This part is the hinge barrel at the foot of a telescopic boom.

Requirements, measured from the middle of the hinge:
- It turns on a fixed 70 mm pin between two uprights whose inner faces stand 590 mm apart.
- Two flanged bronze bushes are supplied: 80 mm outside, 70 mm long, with a flange 5 mm thick. Allow 3.5 mm beyond each flange for shims and play.
- The boom's side plates lie from 190 to 205 mm on each side and carry the part.
- The hinge takes up to 480 kN across the pin, shared by both ends, while it turns slowly through 83°.
- An M8 grease nipple enters from below.
- The sliding inner boom comes within 80 mm of the pin's axis.
- It works outdoors in paint mist. Yearly need: 30.

The length follows from the fork: 590 − 2 × (5 + 3.5) = 573 mm. I saw it from S355 hollow bar and weld it through both side plates, so one tube keeps the two bushes in line.

The ends overhang the side plates, and each bush puts 240 kN about 46 mm outside them. With 120 mm outside and 80 mm inside, the tube's section modulus is 136,000 mm³, which gives 82 MPa. The outside also stays 20 mm clear of the sliding boom.

The bore runs through at 80 mm. It is line-bored and honed after welding, since two separately made seats would not align well enough for one pin.

The M8 grease hole sits 85 mm from the middle. The bushes end 216 mm from it, so grease fills the room between them and reaches both.

The model, in CadQuery:

```python
"""Foot sleeve, from the middle of the hinge. The pin lies along z, and -Y points down."""

import cadquery as cq

GAP = 0.5  # end play beside everything that turns
BUSH_FLANGE = 5
BUSHES = {70: (80, 70, 96), 50: (58, 30, 76), 35: (41, 30, 54)}  # seat, length, flange across
SHIM_T = 3
END_ROOM = SHIM_T + GAP  # on each side of what turns in a welded fork
SLEEVES, NIPPLE_Z = {70: 120, 35: 64}, {70: -85, 35: 0}
TOWER_Y = 295


def nipple_seat(d):
    """On a sleeve, over the grease room between its bushes."""
    return cq.Workplane("XZ", origin=(0, -SLEEVES[d] / 2, NIPPLE_Z[d]))


d = 70
room = 2 * TOWER_Y

result = (
    cq.Workplane("XY")
    .circle(SLEEVES[d] / 2)
    .circle(BUSHES[d][0] / 2)
    .extrude(room / 2 - (BUSH_FLANGE + END_ROOM), both=True)
    .copyWorkplane(nipple_seat(d))
    .hole(8, SLEEVES[d] / 2)
)
```
